A pushrod moves each control surface of a foam airplane through a lever on its underside. There are four such surfaces, which makes 8,000 levers a year.

Datum: the hinge line, at the lever's middle.

- Rod end: a nylon fork with a 2.4 mm slot, 5.4 mm high, and a 2 mm steel pin along the hinge line's direction. The pin sits 20 mm straight below the hinge line.
- Rod load: up to 25 N, fore and aft.
- Seat: a flat foam face 4 mm below the hinge line, in a pocket 20.6 mm wide that ends 20.3 mm aft.
- Two nylon posts for 2.2 x 6.5 mm tapping screws come through the foam, 12.5 mm aft and 5 mm to each side. They end flush with the seat and are 4.6 mm across there.
- Free play at the pin makes the surface flutter, so keep it small.
- Outdoors.

Play decides how the eye is made. I drill it to 2.05 mm in a jig instead of moulding it; 0.05 mm at a 20 mm radius lets the surface move only 0.14°. The body is moulded in PA6, which is tough and wears well against a steel pin. The mould parts through the blade, so the screw holes lie across its opening and are drilled too.

The blade is 2 mm thick at the eye, which leaves 0.2 mm on each side in the fork. From 14 mm below the hinge line upward it thickens to 3.4 mm, clear of the fork. There the thin part is 9.5 mm deep, and 25 N on a 6 mm lever gives 150 / 30 = 5 MPa.

The foot is 2 mm thick, 20 mm wide and 15 mm long, with the screws midway. The rod tips it with 25 × 16 = 400 N mm. Foam yields at about 0.2 MPa, so half the foot, 150 mm², finds only 30 N there, and the foot levers on the posts instead. Over their 2.3 mm radius that is 174 N, or 87 N a screw. The screw reaches 4.5 mm into the post, but its point takes 2 mm of that. The other 2.5 mm of thread has π × 2.2 × 2.5 = 17 mm², so the nylon shears at 5 MPa, which it bears easily.

The model, in FreeCAD:

```python
"""Control horn."""

import math

import FreeCAD as App
import Part
from FreeCAD import Vector

SCREW_HOLE = 2.5
ARM_THICK = 2
HORN_LENGTH = 20
HORN_SEAT = 4
HORN_BASE = 2
HORN_FOOT = (5, 20)
HORN_WIDTH = 20
HORN_ROOT, HORN_ROOT_Z = 3.4, -14
HORN_SCREWS = [(12.5, -5), (12.5, 5)]
LINK_HOLE = 2.05
FORWARD = Vector(0, 1, 0)


def rect(u0, u1, v0, v1, more=0):
    return [(u0 - more, v0 - more), (u1 + more, v0 - more), (u1 + more, v1 + more), (u0 - more, v1 + more)]


def outline(points, y):
    """Closed wire through (x, z) points at the given y."""
    corners = [Vector(x, y, z) for x, z in points]
    return Part.makePolygon(corners + corners[:1])


def plate(points, thick):
    """Flat plate centred on y = 0."""
    return Part.Face(outline(points, -thick / 2)).extrude(FORWARD * thick)


def horn_blank():
    front, back = HORN_FOOT
    half = HORN_WIDTH / 2
    draft = half * math.tan(math.radians(0.6))
    sections = [
        outline(rect(front, back, -HORN_SEAT - HORN_BASE, -HORN_SEAT, more), y)
        for y, more in [(-half, -draft), (0, 0), (half, -draft)]
    ]
    foot = Part.makeLoft(sections, True, True)
    root = -HORN_SEAT - HORN_BASE + 0.5
    web = plate([(front + 0.5, root), (1, HORN_ROOT_Z), (10.5, HORN_ROOT_Z), (back - 0.5, root)], HORN_ROOT)
    arm = plate([(1, HORN_ROOT_Z), (-2.5, 1 - HORN_LENGTH), (2, -2 - HORN_LENGTH), (10.5, HORN_ROOT_Z)], ARM_THICK)
    eye = Part.makeCylinder(3.2, ARM_THICK, Vector(0, -ARM_THICK / 2, -HORN_LENGTH), FORWARD)
    arm = arm.fuse(eye).removeSplitter()
    return foot.fuse(web).fuse(arm).removeSplitter()


horn = horn_blank()
for x, y in HORN_SCREWS:
    horn = horn.cut(Part.makeCylinder(SCREW_HOLE / 2, HORN_LENGTH, Vector(x, y, -HORN_LENGTH)))
horn = horn.cut(Part.makeCylinder(LINK_HOLE / 2, HORN_WIDTH, Vector(0, -HORN_WIDTH / 2, -HORN_LENGTH), FORWARD))

result = horn
Part.show(result)
```
